Between the copper and the steel at the front half of a stepper's stator sits this part, 100,000 a year. From the stack's front face, eight slots run 33.5 mm deep, and a second insulator fills the rear half. Each slot lies between a 19 mm radius and an octagon 24.8 mm from axis to flat, beside poles 6 mm wide, and opens inwards by a 1.8 mm mouth that a winding needle travels. Every pole takes 64 turns of 0.4 mm enamelled wire, whose ends pile up 4.6 mm high and must not slip off inwards or outwards. The winding may reach 116 °C and is tested at 500 V. The housing leaves 6.7 mm above the face, between a hub of 17.8 mm radius and flats at 24.9 mm.

Slot paper would line the slots but could not hold the end turns, so I mould liners, caps and cheeks as one piece in PA6-GF30, which bears the winding's heat.

The liners are 0.9 mm thick, about as thin as this material fills over such a depth, and every tenth more would cost copper. They go 16.6 mm down, just short of half the stack, so that the two insulators never meet before they are seated. They have 0.05 mm of play to the steel, and inner and outer faces taper alike by 0.6°, which keeps the wall even while it draws from the mould. The mouths stay open for the needle.

On the face, 0.9 mm caps with 0.7 mm rounded edges carry the wire round each pole. Cheeks 1 mm thick at the foot and 5.8 mm high hold the turns on both sides. That is higher than the 5.5 mm of cap and wire, and 0.9 mm below the housing.

The part in CadQuery (millimetres):

```python
"""Front insulator."""

import math

import cadquery as cq

POLES = 8
POLE_W = 6
SHOE_R = 19
YOKE_R = 24.8
MOUTH_W = 1.8
SLOT_R = 0.3
LINER_T = 0.9  # as thin as glass-filled nylon fills over this depth
LINER_PLAY, LINER_L, LINER_DRAFT = 0.05, 16.6, 0.6
CAP_T = 0.9
CAP_R = 0.7
CHEEK_T = 1
CHEEK_H = 5.8
CHEEK_R = 1.5
LINED = LINER_PLAY + LINER_T
POLE_ANGLES = [i * 360 / POLES for i in range(POLES)]
SLOT_ANGLE = 180 / POLES


def winding_slot(inset=0):
    """One slot between yoke, poles and pole shoes, drawn in by inset."""
    half = math.radians(SLOT_ANGLE)
    yoke = YOKE_R - inset
    side = POLE_W / 2 + inset
    points = [
        (side / math.tan(half), side),
        (yoke, side),
        (yoke, yoke * math.tan(half)),
        (
            yoke * math.cos(2 * half) + side * math.sin(2 * half),
            yoke * math.sin(2 * half) - side * math.cos(2 * half),
        ),
    ]
    return (
        cq.Sketch()
        .polygon(points + points[:1])
        .circle(SHOE_R + inset, mode="s")
        .vertices()
        .fillet(SLOT_R)
    )


def slot_mouths():
    """The openings between the shoes, which the winding needle passes."""
    return cq.Workplane("XY").polarArray(SHOE_R, SLOT_ANGLE, 360, POLES).rect(POLE_W, MOUTH_W)


def slot_plug(inset):
    """The slot drawn in by inset, narrowing down into the stack."""
    return cq.Workplane("XY").placeSketch(winding_slot(inset)).extrude(-LINER_L, taper=LINER_DRAFT)


def yoke_octagon(flat_r):
    """An octagon with its flats facing the poles, flat_r from the axis."""
    return cq.Sketch().regularPolygon(
        flat_r / math.cos(math.radians(SLOT_ANGLE)), POLES, SLOT_ANGLE
    )


inner_h = CHEEK_H

liner = (
    slot_plug(LINER_PLAY)
    .cut(slot_plug(LINED))
    .cut(slot_mouths().extrude(-LINER_L, taper=-LINER_DRAFT))
)

cheek_outline = yoke_octagon(YOKE_R - LINED + CHEEK_T).vertices().fillet(CHEEK_R)
# the opening widens upwards, so it is drawn at the top of the cheek
opening_r = YOKE_R - LINED + CHEEK_H * math.tan(math.radians(LINER_DRAFT))
cheek_opening = (
    cq.Workplane("XY", origin=(0, 0, CHEEK_H))
    .placeSketch(yoke_octagon(opening_r))
    .extrude(-CHEEK_H, taper=LINER_DRAFT)
)
outer_cheek = (
    cq.Workplane("XY")
    .placeSketch(cheek_outline)
    .extrude(CHEEK_H, taper=LINER_DRAFT)
    .cut(cheek_opening)
)

thinning = inner_h * math.tan(math.radians(LINER_DRAFT))
inner_cheek = (
    cq.Workplane("XZ")
    .polyline(
        [
            (SHOE_R + LINED - CHEEK_T, 0),
            (SHOE_R + LINED, 0),
            (SHOE_R + LINED - thinning, inner_h),
            (SHOE_R + LINED - CHEEK_T + thinning, inner_h),
        ]
    )
    .close()
    .revolve(360, (0, 0, 0), (0, 1, 0))
    .cut(slot_mouths().extrude(inner_h, taper=-LINER_DRAFT))
)

cap = (
    cq.Workplane("XY")
    .box(
        YOKE_R - SHOE_R - LINER_T,
        POLE_W + 2 * LINED,
        CAP_T,
        centered=(True, True, False),
    )
    .edges("|X and >Z")
    .fillet(CAP_R)
    .translate(((SHOE_R + YOKE_R) / 2 - LINER_PLAY, 0, 0))
)

part = outer_cheek.union(inner_cheek)
for angle in POLE_ANGLES:
    part = part.union(liner.rotate((0, 0, 0), (0, 0, 1), angle))
    part = part.union(cap.rotate((0, 0, 0), (0, 0, 1), angle))

result = part
```
